This panel closes the back of a refrigerated centrifuge and lets its cooling air through. Sizes in mm from the rotor axis at bench level: x right, y rearward, z up.
- Cabinet: side walls at x -202 and 368 end at y 290.5. Their bottom flanges, 18 wide, lie on the base. The deck's rear bend starts to curve at z 302.
- Cabinet screws: M4 at x -150, 83, 316, z 293.
- Base: top at z 31.35; M4 screws from below at the same x, y 279.
- Condenser: 154 wide, 190 high, centred at x 269, z 133, rear face y 286. Its fan has a 116 ring and a 46 hub.
- The space to the condenser's left needs an air opening too.
- Mains inlet: snap-in body 28 x 32 at x 140, z 80, with latches for a 1.5 wall. M4 earth stud at x 95, z 80.
- A 12 mm test finger must not enter.
- 600 a year.

The inlet's latches want a 1.5 mm wall, so the panel is 1.52 mm DC01 sheet, laser-cut and bent once.

Air sets the main pattern. Behind the condenser are 30 upright slots, each 80 x 5 mm, in two rows. Together they open 30 x 395 = 11,850 mm². The fan's own passage is π/4 x (116² - 46²) = 8,900 mm², so the panel isn't the narrowest point. At 5 mm wide the slots keep out the 12 mm finger. Twenty more of the same size serve the space on the left.

A 23 mm flange at the bottom lies on the base. It stops 20 mm short of each end and so passes the cabinet's 18 mm flanges. Its three screw points are 5.4 mm holes for clinch nuts, because an M4 thread would find only two turns in this sheet.

The panel's top edge is at z 302, where the deck's bend begins, so the panel lies flat on the cabinet. The inlet's opening has 0.2 mm of clearance all round.

The part in CadQuery (millimetres):

```python
"""Rear panel."""

import cadquery as cq

SHEET = 1.52
HEAVY = 6.35
RELIEF = 0.5
CLEAR = {3: 3.4, 4: 4.5, 5: 5.5, 6: 6.6, 8: 9}
CLINCH = {4: (5.4, 7.9, 2), 6: (8.7, 11, 4)}  # shank, body, height
LEFT = -202
RIGHT = 368
REAR = 292
DECK = 305
FOOT_H = 25
FLOOR = FOOT_H + HEAVY
FLANGE = 18
PANEL_XS = (-150, 83, 316)  # screws of front and rear panel
PANEL_FOOT = -282
PANEL_SCREWS = [(x, y) for y in (PANEL_FOOT + 15, REAR - 13) for x in PANEL_XS]
TOP_SCREWS = [(x, DECK - 12) for x in PANEL_XS]
INLET_X, INLET_Z, INLET_W, INLET_H = 140, 80, 28, 32
CONDENSER_X = 269
FAN_Z = 135
EARTH_X = INLET_X - 45


def rear(x=0, z=0):
    """A workplane on the outer face of the panel, facing into the sheet."""
    return cq.Workplane("XZ", origin=(x, REAR, z))


# bent sheet: foot flange and upright
panel = (
    cq.Workplane("YZ", origin=(LEFT, 0, 0))
    .moveTo(REAR - 23, FLOOR)
    .lineTo(REAR - 2 * SHEET, FLOOR)
    .tangentArcPoint((2 * SHEET, 2 * SHEET))
    .lineTo(REAR, DECK - 3)
    .lineTo(REAR - SHEET, DECK - 3)
    .lineTo(REAR - SHEET, FLOOR + 2 * SHEET)
    .tangentArcPoint((-SHEET, -SHEET))
    .lineTo(REAR - 23, FLOOR + SHEET)
    .close()
    .extrude(RIGHT - LEFT)
)

# corner reliefs
for x in (LEFT, RIGHT):
    panel = panel.cut(
        cq.Workplane("XY", origin=(x, 0, FLOOR))
        .box(2 * (FLANGE + 2), REAR, 2 * SHEET + RELIEF, centered=(True, False, False))
    )

# openings in the upright
condenser_slots = rear(CONDENSER_X, FAN_Z).rarray(10, 90, 15, 2).slot2D(80, 5, 90).extrude(SHEET)
vent_slots = rear(-60, FAN_Z + 45).rarray(10, 1, 20, 1).slot2D(80, 5, 90).extrude(SHEET)
inlet = (
    rear(INLET_X, INLET_Z)
    .rect(INLET_W + 0.4, INLET_H + 0.4)
    .extrude(SHEET)
    .edges("|Y")
    .fillet(0.5)
)
top_holes = rear().pushPoints(TOP_SCREWS).circle(CLEAR[4] / 2).extrude(SHEET)
earth_hole = rear(EARTH_X, INLET_Z).circle(4 / 2).extrude(SHEET)

# clinch nut holes in the foot flange
foot_holes = (
    cq.Workplane("XY", origin=(0, 0, FLOOR))
    .pushPoints(PANEL_SCREWS[3:])
    .circle(CLINCH[4][0] / 2)
    .extrude(SHEET)
)

result = (
    panel.cut(condenser_slots)
    .cut(vent_slots)
    .cut(inlet)
    .cut(top_holes)
    .cut(foot_holes)
    .cut(earth_hole)
)
```
